The robot's 12 kg battery slides into a steel bay from the rear, up to a fixed stop. Hold it there, against the empty robot's hardest braking at 2.3 m/s² (28 N) and hops over 5 mm steps, and let it out again without tools beyond a key. The same part should carry two fuse holders and a relay close to the terminals.

Origin: bay floor, centre plane, battery's rear face; y runs rearward. The battery is 206 wide and 142 high. Its terminals, 18 mm thick and 23 long, stand out at x = ±76, z = 109, and a data socket is at x = 85, z = 49. The floor has M5 threads at x = ±35, y = 32. An 8 mm foam pad, centred at z = 23, goes between your part and the battery and should be squeezed to 5.5. Fuse holders and relay each have two M4 screws 60 apart, at z = 109, 81 and 45; the screws reach 5 mm past the units' seats. 150 a year.

One bent strip can do all of this: a foot on the floor, an upright behind the battery and a lip over its top. I make it from 3 mm S235, laser-cut, bent twice and zinc plated. Twenty-eight newtons ask little of it; the thickness gives the fuses and relay a firm wall.

It is 100 wide. That holds the 60 mm screw pitch and leaves 17 mm to each terminal, which matters for bare steel beside live poles.

The upright stands 5.5 behind the battery, so the foam is squeezed as asked and takes up the battery's tolerance. Six M4 clinch nuts sit in it. The screws' tips come 2 mm through the sheet and stay 3.5 off the battery. The lip is 1 mm above the battery and covers 26.5 mm of it, so it can't hop out.

The foot's two slots allow 2.5 mm each way: push the clamp up until the foam is squeezed, then tighten. To change the battery, first take the leads off its terminals, minus first, and pull the data plug, since short leads tie the fuses to the battery. With two screws out the clamp then draws off rearward, and the battery slides out after it.

CAD program (FreeCAD, mm):

```python
"""Battery clamp, drawn where it stands in the robot: the bay's floor is at z = 31, and the battery's rear face at y = 283."""

import FreeCAD as App
import Part
from FreeCAD import Vector

REAR = Vector(0, 1, 0)
UP = Vector(0, 0, 1)
SIDES = (1, -1)
CLEAR = {3: 3.4, 4: 4.5, 5: 5.5, 6: 6.6, 8: 9.0}  # ISO 273 medium
CLINCH = {4: (5.4, 7.9, 2), 5: (6.4, 8.7, 2), 6: (8.7, 11, 4)}  # self-clinching nuts: hole, body, height
FRAME_T = 3
TUB_Z = (28, 178)
BATTERY, BATTERY_POLE, CLAMP_W, CLAMP_SCREW = (206, 280, 142), (76, 140), 100, (35, 315)
FOAM_GAP = 5.5
FUSE_SCREW_X = 30
FUSE_Z = (BATTERY_POLE[1], 112, 76)  # main fuse, charge fuse and charge relay
TUB_FLOOR = TUB_Z[0] + FRAME_T


def both(spots, z):
    """Spots given on the left side, on both sides."""
    return [Vector(s * x, y, z) for x, y in spots for s in SIDES]


def fillet_bends(shape, spots, radius):
    """Rounds the edges along x whose middles are at the (y, z) spots."""
    middles = [Vector(0, y, z) for y, z in spots]
    edges = [e for e in shape.Edges if any(e.CenterOfMass.distanceToPoint(m) < 1e-3 for m in middles)]
    return shape.makeFillet(radius, edges)


def slot(center, separation, d, height):
    """A slot along y, extruded upwards from center."""
    r, h = d / 2, separation / 2
    a, b = center + Vector(r, -h, 0), center + Vector(r, h, 0)
    c, e = center + Vector(-r, h, 0), center + Vector(-r, -h, 0)
    wire = Part.Wire([
        Part.LineSegment(a, b).toShape(),
        Part.Arc(b, center + Vector(0, h + r, 0), c).toShape(),
        Part.LineSegment(c, e).toShape(),
        Part.Arc(e, center + Vector(0, -h - r, 0), a).toShape(),
    ])
    return Part.Face(wire).extrude(UP * height)


BATTERY_Y = FRAME_T, FRAME_T + BATTERY[1]
CLAMP_Y = BATTERY_Y[1] + FOAM_GAP


def make_battery_clamp():
    """Slides up to the battery until its foam is squeezed; without it, the battery slides out at the rear."""
    top = TUB_FLOOR + BATTERY[2] + 1
    front, rear = CLAMP_Y - 32, CLAMP_SCREW[1] + 14
    section = [
        (front, top),
        (CLAMP_Y, top),
        (CLAMP_Y, TUB_FLOOR),
        (rear, TUB_FLOOR),
        (rear, TUB_FLOOR + FRAME_T),
        (CLAMP_Y + FRAME_T, TUB_FLOOR + FRAME_T),
        (CLAMP_Y + FRAME_T, top + FRAME_T),
        (front, top + FRAME_T),
    ]
    outline = Part.makePolygon([Vector(-CLAMP_W / 2, y, z) for y, z in section + section[:1]])
    clamp = Part.Face(outline).extrude(Vector(CLAMP_W, 0, 0))
    clamp = fillet_bends(clamp, [section[1], section[5]], FRAME_T)  # inside
    clamp = fillet_bends(clamp, [section[2], section[6]], 2 * FRAME_T)  # outside

    cuts = [slot(spot, 5, CLEAR[5], FRAME_T) for spot in both([CLAMP_SCREW], TUB_FLOOR)]
    for z in FUSE_Z:
        for spot in both([(FUSE_SCREW_X, CLAMP_Y)], z):
            cuts.append(Part.makeCylinder(CLINCH[4][0] / 2, FRAME_T, spot, REAR))
    return clamp.cut(cuts)


result = make_battery_clamp()
Part.show(result)
```
